A turning pedestal carries a beam, on which a slide moves thin wafer grippers in and out. Datum: pedestal axis and the beam's top face; x along the beam, in mm.

- Pedestal below: 85 diameter, with four M5 threads on a 73 circle at 60°, 150°, 240° and 330°.
- On top: two 15 mm rails, 600 long, at y ±60, M4 at x ±90 and ±270. Their blocks are 34 wide. The rail at y = 60 is pushed against 4 mm dowels at x ±240, y 50.5.
- Screw blocks: M5 at (−240, ±35), (−169, ±26) and (297, ±18), dowels at y ±17, ±14 and ±9 beside them. The last block ends at x = 304.
- A 21 mm cable chain lies at y = −90, fixed by M3 screws from below at (−186, −95) and (−186, −85); a plug block has M3 at (−228, −95) and (−216, −95).
- Five lines, 7 and four times 4 mm, come up the middle and pass under a rail to (−260, −84).
- Load: 88 N and 3 N·m, as far out as x = ±200. A gripper 516 further out may drop 0.2.
- 12 a year.

The gripper magnifies any slope of the beam, so stiffness sets the thickness. Clamped at the pedestal's edge, a 180 × 20 mm section tilts about 0.00019 rad under the given load. With the 0.02 mm that the beam sags under the load, that is 0.12 mm at the gripper, against 0.2 allowed. At 10 mm thickness it would be eight times as much, about 0.9 mm.

The 20 mm also hold the cable way: a slot 26 mm wide and 10 deep in the top face, which takes the five lines side by side (23 mm) and leaves 10 mm of plate under them, 8 over the pedestal's recess. A 40 mm hole brings them up from the pedestal. The slot costs the arm toward −x 8 % of its stiffness: on that side the gripper drops 0.13 mm, still within 0.2.

The plate is 610 long, just past the last block, and runs from y = −100, under the chain, to 80, past the rail's blocks. It is cut from 6061 and milled. An 85.04 mm recess, 2 deep, centres it on the pedestal, and the screws' heads are sunk 10 mm. Eight reamed holes hold the dowels for the master rail and the screw blocks, so the axis needs no alignment by eye.

The model, in CadQuery:

```python
"""Beam."""

import math
import cadquery as cq

RANGES = {
    "lift": (-115, 120), "turn": (-90, 180), "reach": (-200, 200), "right hand": (-92, 70), "left hand": (-92, 70),
    "traverse": (0, 450), "left head": (-50, 100), "right head": (-50, 100), "left stack": (-20, 80), "right stack": (-20, 80),
    "shuttle": (-390, 410), "service carriage": (-300, 0), "left door": (0, 110), "right door": (0, 110), "hatch": (0, 110),
}
PITCH = {3: 0.5, 4: 0.7, 5: 0.8, 6: 1.0, 8: 1.25, 12: 1.75}
CLEAR = {3: 3.4, 4: 4.5, 5: 5.5, 6: 6.6, 8: 9}
SINK = {3: 6.5, 4: 7.8, 5: 9.5, 6: 11, 8: 14}
LEAD_IN = 0.5
DOWEL_D = 4
DOWEL_TIGHT = 3.98


def pm(a, middle=0):
    return (middle - a, middle + a)


def grid(xs, ys):
    xs, ys = (v if isinstance(v, (tuple, list, range)) else (v,) for v in (xs, ys))
    return [(x, y) for x in xs for y in ys]


def polar(radius, angles):
    return [(radius * math.cos(math.radians(a)), radius * math.sin(math.radians(a))) for a in angles]


def shift(points, x=0, y=0):
    return [(p[0] + x, p[1] + y) for p in points]


GUIDES = {15: (15, 15, 34, 61, 28, 26, 26, 4, 4, 5), 20: (20, 17.5, 44, 77, 30, 36, 32, 5, 5, 6)}
RAILS = {"Beam rail": (15, 600, (0, 3, 6, 9)), "Lift rail": (20, 420, (0, 1, 3, 5, 6)), "Traverse rail": (15, 740, (0, 3, 6, 9, 12)), "Column rail": (15, 240, (0, 2, 3)),
         "Track rail": (15, 900, (0, 3, 7, 11, 14)), "Service rail": (15, 540, (0, 4, 8))}
RAIL_PITCH = 60
RAIL_Y = 60
NUTS = {12: (24, 35, 40, 30, 8, 32, 4), 20: (36, 50, 58, 44, 10, 47, 6)}
NUT_START = 28
END_BUFFER_T = 6
MOTOR_X, MOUNT_T = -68, 14
BEARING_BLOCK_BOLTS = grid(10, pm(26))
MOTOR_MOUNT_BOLTS = grid(MOUNT_T / 2, pm(35))
END_BLOCK_BOLTS = grid(7, pm(18))
BEARING_BLOCK_PINS, MOTOR_MOUNT_PINS, END_BLOCK_PINS = grid(10, pm(14)), grid(MOUNT_T / 2, pm(17)), grid(7, pm(9))
CHAIN_R = 18
PLUG_BLOCK_BOLTS = grid(pm(6), -5)


def stroke(name):
    return RANGES[name][1] - RANGES[name][0]


def rail_holes(name):
    length, used = RAILS[name][1:]
    return grid([length / 2 + (k - used[-1] / 2) * RAIL_PITCH for k in used], 0)


def rail_pins(name):
    """Two dowels against which an axis' master rail is pushed; the other rail follows the table."""
    size, length = RAILS[name][:2]
    return grid((60, length - 60), -(GUIDES[size][0] + DOWEL_D) / 2)


def screw_length(name, d=12):
    return NUT_START + stroke(name) + NUTS[d][1] + END_BUFFER_T


def chain_holes(lower):
    return grid(-lower - 8, pm(5))


def axis_bolts(name, d=12):
    return BEARING_BLOCK_BOLTS + shift(END_BLOCK_BOLTS, screw_length(name, d)) + shift(MOTOR_MOUNT_BOLTS, MOTOR_X)


def axis_pins(name, d=12):
    return BEARING_BLOCK_PINS + shift(END_BLOCK_PINS, screw_length(name, d)) + shift(MOTOR_MOUNT_PINS, MOTOR_X)


PEDESTAL_D = 85
SPIGOT_H = 2
BEAM_L = 610
BEAM_T = 20
BEAM_BOLTS = polar(36.5, range(60, 360, 90))
REACH_SCREW_X = -179
STAGE_L = 600
BEAM_GROOVE_END = (-260, -84)
REACH_CHAIN, REACH_CHAIN_AT, REACH_PLUGS_AT = (390, 200, CHAIN_R, 21), (212, -90), (-222, -90)

underside = cq.Workplane("XY", origin=(0, 0, -BEAM_T))
chain_bolts = shift(chain_holes(REACH_CHAIN[0]), *REACH_CHAIN_AT)

# cable way to the chain and the motor
groove_x, groove_y = BEAM_GROOVE_END
cable_way = (
    cq.Workplane("XY")
    .center(groove_x / 2, groove_y / 2)
    .slot2D(math.hypot(groove_x, groove_y) + 26, 26, math.degrees(math.atan2(-groove_y, -groove_x)))
    .extrude(-10)
)

part = (
    cq.Workplane("XY", origin=(0, -100, -BEAM_T))
    .box(BEAM_L, 180, BEAM_T, centered=(True, False, False))
    .edges("|Z").chamfer(2)
    .cut(underside.circle((PEDESTAL_D + 0.04) / 2).extrude(SPIGOT_H))
    .faces("<Z").edges("%CIRCLE").chamfer(LEAD_IN)
    .cut(cable_way)
    .cut(underside.pushPoints(chain_bolts).circle(SINK[3] / 2).extrude(12))
)

result = (
    part.faces(">Z").workplane(origin=(0, 0, 0))
    .hole(40)
    .pushPoints(BEAM_BOLTS).cboreHole(CLEAR[5], SINK[5], 10)
    .pushPoints(shift(axis_bolts("reach"), REACH_SCREW_X)).hole(5)
    .pushPoints(shift(axis_pins("reach"), REACH_SCREW_X) + shift(rail_pins("Beam rail"), -STAGE_L / 2, RAIL_Y)).hole(DOWEL_TIGHT)
    .pushPoints([p for y in pm(RAIL_Y) for p in shift(rail_holes("Beam rail"), -STAGE_L / 2, y)]).hole(4)
    .pushPoints(chain_bolts).hole(CLEAR[3])
    # Blind threads, with the tap drill three pitches deeper.
    .pushPoints(shift(PLUG_BLOCK_BOLTS, *REACH_PLUGS_AT)).cboreHole(3 - PITCH[3], 3, 10, depth=10 + 3 * PITCH[3])
)
```
